Flasks break on a laboratory shaker, and culture then runs through the open holes of its platform toward the drive below; this part must lead it outside a fixed ring that stands round the drive. The ring is 282 mm across, with its rim 12 mm and the chamber floor 57 mm below the platform's underside, and up to 15 mm of liquid may stand on that floor. The part travels with the platform round a 19.05 mm circle at up to 400 rpm, held between platform and carrier, which are joined by four M6 screws at (±25.4, ±25.4) mm from the platform's centre; it meets culture, 70% ethanol and 80 °C, and 400 are made a year.

An inverted pan sheds the liquid past the ring. It is laser-cut and folded from 1 mm stainless steel 304, which can be wiped with ethanol uncoated, and at 400 a year it needs no drawing tool.

The pan is 310 mm square and 24 mm deep. Its skirt laps 24 − 12 = 12 mm over the ring's rim and ends 57 − 24 − 15 = 18 mm above the highest liquid. Sideways, half the inside width less the ring's radius and the throw leaves 154 − 141 − 9.5 = 3.5 mm, so the skirt never touches the ring as it orbits.

The corners only meet edge to edge. They lie more than 210 mm from the centre, so what seeps through them falls well outside the ring, and welding them would gain nothing.

Four 6.6 mm holes pass the screws that already join platform and carrier, so the cover needs no fasteners of its own.

The part in OpenSCAD (millimetres):

```openscad
// Spill cover, drawn upside down: z = 0 is the face that lies against the platform's underside, and the skirt, which hangs down in use, points up.

$fn = 96;

eps = 0.01;
SIDES = [-1, 1];
STAINLESS = 1;
COVER = [310, 310, 24];
GRID = 50.8;
CENTRE_HOLES = [for (s = SIDES, u = SIDES) [s * GRID / 2, u * GRID / 2, 0]];

// Holes that reach to both sides of their points.
module holes(d, points, reach = 12) {
    for (p = points)
        translate(p)
            cylinder(d = d, h = 2 * reach, center = true);
}

// A rectangle that stands on y = 0, with its two lower corners rounded.
module channel(width, height, r) {
    hull() {
        for (s = SIDES)
            translate([s * (width / 2 - r), r])
                circle(r);
        translate([-width / 2, r])
            square([width, height - r]);
    }
}

// A sheet bent up at both ends, with an inside radius of t.
module bent(length, height, t, span) {
    rotate([90, 0, 0])
        linear_extrude(height = span, center = true)
            difference() {
                channel(length, height, 2 * t);
                translate([0, t])
                    channel(length - 2 * t, height - t + eps, t);
            }
}

// A pan that stands on z = 0. Closed corners meet edge to edge, unwelded.
module tray(length, width, height, t, closed = true) {
    for (side = [[0, length, width], [90, width, length]]) {
        a = side[1];
        b = side[2];
        rotate([0, 0, side[0]]) {
            bent(a, height, t, b - 4 * t);
            if (closed)
                for (s = SIDES)
                    translate([s * (a - t) / 2, 0, (height + 2 * t) / 2])
                        cube([t, b - 2 * t - 0.4, height - 2 * t], center = true);
        }
    }
}

difference() {
    tray(COVER[0], COVER[1], COVER[2], STAINLESS);
    holes(6.6, CENTRE_HOLES);
}
```
